This double gear delivers the last reduction to a servo's output and carries 35 mN m at stall, in either direction, at up to 430 rpm. It turns on a fixed 0.8 mm steel pin; heights are from the deck below. It rests on another gear's hub at 2.0, and a ceiling lies at 6.38. Above 3.9 the room round the pin is only 3.5 mm across, open toward the output. Both mates turn on one axis 4.4 mm away and are glass-filled PBT with 20° teeth: a pinion with 9 teeth, module 0.28, profile shift 0.65, tip diameter 3.38 mm, between 1.85 and 3.42, which drives it at 2.333:1; and the output wheel with 20 teeth, module 0.3, profile shift 0.22, tip diameter 6.76 mm, from 3.55 to 6.25, driven at 2.5:1. A second pin, 0.8 mm across, stands 4.08 mm away on the far side. The servo meets damp air; 60,000 gears a year.

The upper pinion is the most heavily loaded in its teeth, so it comes first. Eight teeth of module 0.3 carry 35 / 1.26 = 28 N at stall. Using the output wheel's full 2.7 mm face, the bending stress is about 95 MPa. Damp nylon with 30% glass bears 110, and it runs on PBT at both meshes. The margin is small and leaves out the notch at the root, so the roots are fully rounded.

The pinion's tip diameter is 3.26 mm, which fits the 3.5 mm room. Below it the wheel has 21 teeth, 6.57 mm across and 1.4 mm thick, and passes the second pin by 0.4 mm.

The whole gear is 4.3 mm high and keeps 0.08 mm of end play under the ceiling. It is moulded in one piece on a 0.82 mm bore, gated in three wells under the wheel.

The model, in CadQuery:

```python
"""Fourth gear. z = 0 is the wheel's underside, 2.0 above the deck, and both mates lie toward -x.
The heights named _Z are from the underside of the servo's case, 14.5 below the deck."""

import math
import cadquery as cq


class Mesh:
    def __init__(self, module, pinion, wheel, shift, centres, pinion_d, wheel_d, backlash, clearance):
        self.module = module
        self.pinion = pinion
        self.wheel = wheel
        self.shift = shift
        self.centres = centres
        self.pinion_d = pinion_d
        self.wheel_d = wheel_d
        self.backlash = backlash
        self.clearance = clearance


DRAFT = 0.5
DECK_Z = 14.5
LEAD_IN = 0.1
MESHES = (
    Mesh(0.15, 10, 32, 0.35, 3.15, 1.9, 4.98, 0.025, 0.3),
    Mesh(0.2, 8, 33, 0.45, 4.08, 2.14, 6.75, 0.025, 0.3),
    Mesh(0.25, 9, 26, 0.4, 4.4, 2.93, 6.82, 0.02, 0.3),
    Mesh(0.28, 9, 21, 0.65, 4.4, 3.38, 6.57, 0.01, 0.2),
    Mesh(0.3, 8, 20, 0.55, 4.4, 3.26, 6.76, 0.01, 0.2),
)
PRESSURE_ANGLE, TIP_CLEARANCE = 20, 0.2  # degrees; modules, at the wheels' roots
GEAR_GAP = 0.15
END_PLAY = 0.08
HUB_H = 0.05
PAD_H = 0.1
FACE_2 = 0.8
FACE_3 = 0.8
FACE_4 = 1.4
FACE_OUT = 2.7
GEAR_2_Z = DECK_Z + PAD_H
GEAR_3_Z = GEAR_2_Z + FACE_2 + GEAR_GAP
GEAR_4_Z = GEAR_3_Z + FACE_3 + GEAR_GAP
OUTPUT_Z = GEAR_4_Z + FACE_4 + GEAR_GAP
GEAR_CEILING_Z = OUTPUT_Z + FACE_OUT + HUB_H + END_PLAY
GATES, GATE_R, WELL_D, WELL_DEPTH = 3, 1.6, 0.9, 0.3  # wells in each wheel's back, which keep the stubs of its gates below the face
PIN_D = 0.8
RUN = 0.02


def polar(radius, angle):
    return (radius * math.cos(math.radians(angle)), radius * math.sin(math.radians(angle)))


def involute(angle):
    return math.tan(angle) - angle


def root_radius(mesh, mate_d, clearance):
    """The root circle clears the tips of the gear that it meshes with."""
    return mesh.centres - mate_d / 2 - clearance * mesh.module


def toothed(mesh, teeth, shift, tip_d, mate_d, clearance, first_tooth):
    """Outline of an involute spur gear with fully rounded roots, with a tooth at the angle first_tooth."""
    pitch, alpha = mesh.module * teeth / 2, math.radians(PRESSURE_ANGLE)
    base, root, tip = pitch * math.cos(alpha), root_radius(mesh, mate_d, clearance), tip_d / 2
    thickness = mesh.module * (math.pi / 2 + 2 * shift * math.tan(alpha)) - mesh.backlash / 2

    def half(radius):
        return math.degrees(thickness / (2 * pitch) + involute(alpha) - involute(math.acos(min(base / radius, 1))))

    start, step = max(root + 0.45 * mesh.module, base), 360 / teeth
    flank = [start + (tip - start) * (k / 5) ** 1.5 for k in range(6)]
    outline = cq.Workplane("XY").moveTo(*polar(start, first_tooth - half(start)))
    for k in range(teeth):
        at = first_tooth + k * step
        outline = (
            outline.spline([polar(r, at - half(r)) for r in flank[1:]], includeCurrent=True)
            .threePointArc(polar(tip, at), polar(tip, at + half(tip)))
            .spline([polar(r, at + half(r)) for r in flank[-2::-1]], includeCurrent=True)
            .threePointArc(polar(root, at + step / 2), polar(start, at + step - half(start)))
        )
    return outline.close()


def pinion_teeth(mesh, toward):
    """The driving teeth of a mesh; a tooth points toward the wheel."""
    return toothed(mesh, mesh.pinion, mesh.shift, mesh.pinion_d, mesh.wheel_d, mesh.clearance, toward)


def wheel_teeth(mesh, toward):
    """The driven teeth of a mesh, shifted to suit the centres; a gap points toward the pinion."""
    teeth, alpha = mesh.pinion + mesh.wheel, math.radians(PRESSURE_ANGLE)
    working = math.acos(mesh.module * teeth / 2 * math.cos(alpha) / mesh.centres)
    shift = (involute(working) - involute(alpha)) * teeth / (2 * math.tan(alpha)) - mesh.shift
    return toothed(mesh, mesh.wheel, shift, mesh.wheel_d, mesh.pinion_d, TIP_CLEARANCE, toward + 180 / mesh.wheel)


def gate_wells():
    """Wells in a ring, from a wheel's back at z = 0 upward."""
    return (
        cq.Workplane("XY")
        .polarArray(GATE_R, 0, 360, GATES)
        .circle(WELL_D / 2)
        .extrude(WELL_DEPTH, taper=4 * DRAFT)
    )


number = 4
face = FACE_4
height = GEAR_CEILING_Z - END_PLAY - GEAR_4_Z
shaft_d = PIN_D
wheel_toward = 180
pinion_toward = 180

driven, driving = MESHES[number - 1], MESHES[number]
pinion = pinion_teeth(driving, pinion_toward).extrude(height - face - HUB_H).translate((0, 0, face))
hub = (
    cq.Workplane("XY", origin=(0, 0, height - HUB_H))
    .circle(root_radius(driving, driving.wheel_d, driving.clearance) - RUN)
    .extrude(HUB_H)
)
result = (
    wheel_teeth(driven, wheel_toward)
    .extrude(face)
    .union(pinion)
    .union(hub)
    .faces("<Z")
    .workplane(origin=(0, 0, 0))
    .cskHole(shaft_d + RUN, shaft_d + 2 * LEAD_IN, 90)
    .cut(gate_wells())
)
```
